Staff need to reach the pump and valves in the front of a calf stall, and the rest of the time these must be covered against splashes. The cover has to come out by hand, upwards, once the hood above is open.

Datum: the tray floor that it stands on, and the stall's middle. The uprights' inner faces are at ±180 mm. The tray has a front lip 32 mm high. A cross bar lies between 388 and 416 mm up, and the cover goes behind it. Behind the cover, a tab on each upright reaches 24 mm inwards, between 224 and 316 mm up. A bolt head 94 mm up and a nut 330 mm up stand 9.2 mm in from each upright; they begin 9 and 7.5 mm behind the back of the bar. There are 11 mm between the back of the bar and the tabs. With the hood shut, nothing may stand higher than 418 mm. 500 a year; hosed down daily.

Bar, lip and tabs already form a guide, so the cover can be a plain board that drops in, with no screws or hinges. HDPE sheet stands the washing and slides easily. I rout it to outline, with 3 mm corners.

At 10 mm thick it has 1 mm of play in the guide, and it is stiff enough to need no frame. It weighs 334 x 414.5 x 10 mm x 0.95 g/cm³ = 1.3 kg, light enough for one hand. It has no handhold, though, and its top edge lies behind the bar, so the grip with wet fingers is to be tested.

The width of 334 mm leaves 13 mm at each upright, and 3.8 mm at the nuts and bolt heads, which reach in beside the board's edges. A board of 340 mm would have only 0.8 mm there. That is too little for dirt and a crooked pull: 20 K of warmth alone widen such a board by 0.34 m x 0.18 mm/(m K) x 20 K = 1.2 mm, out of 1.6 mm in all. Each tab overlaps the 334 mm board by 11 mm, and still by 7 mm if the board is pushed fully to one side.

The height is 414.5 mm. The board reaches 26 mm up behind the bar, so spray meets no open joint at the top, and it stays below the closed hood.

At the sides the joints are open. The slots along the uprights, 13 mm wide, let the hose's spray in to the pump and valves, and the board can't close them, as it must pass the nuts and bolt heads. So I ask the frame's designer for a flat bar on each upright, 25 x 5 mm, welded to its inner face from the lip up to the cross bar, with its back flush with the cross bar's. It laps the board by 12 mm, and still by 8 mm if the board is pushed to the other side.

The model of the board, in CadQuery:

```python
"""Service panel, drawn lying flat: x from the stall's middle, y up from the tray floor, z = 0 on its back.

UPRIGHT_TOP and TRAY_Z are heights above the barn floor.
"""

import cadquery as cq

UPRIGHT_TOP = 722
TRAY_Z = 303
TRAY_T = 2.5
PANEL_HALF = 167  # passes the nuts and bolt heads on the uprights by 3.8
PANEL_T = 10

TRAY_TOP = TRAY_Z + TRAY_T


def make_service_panel():
    return (
        cq.Workplane("XY")
        .box(2 * PANEL_HALF, UPRIGHT_TOP - 2 - TRAY_TOP, PANEL_T, centered=(True, False, False))
        .edges("|Z")
        .fillet(3)
    )


result = make_service_panel()
```
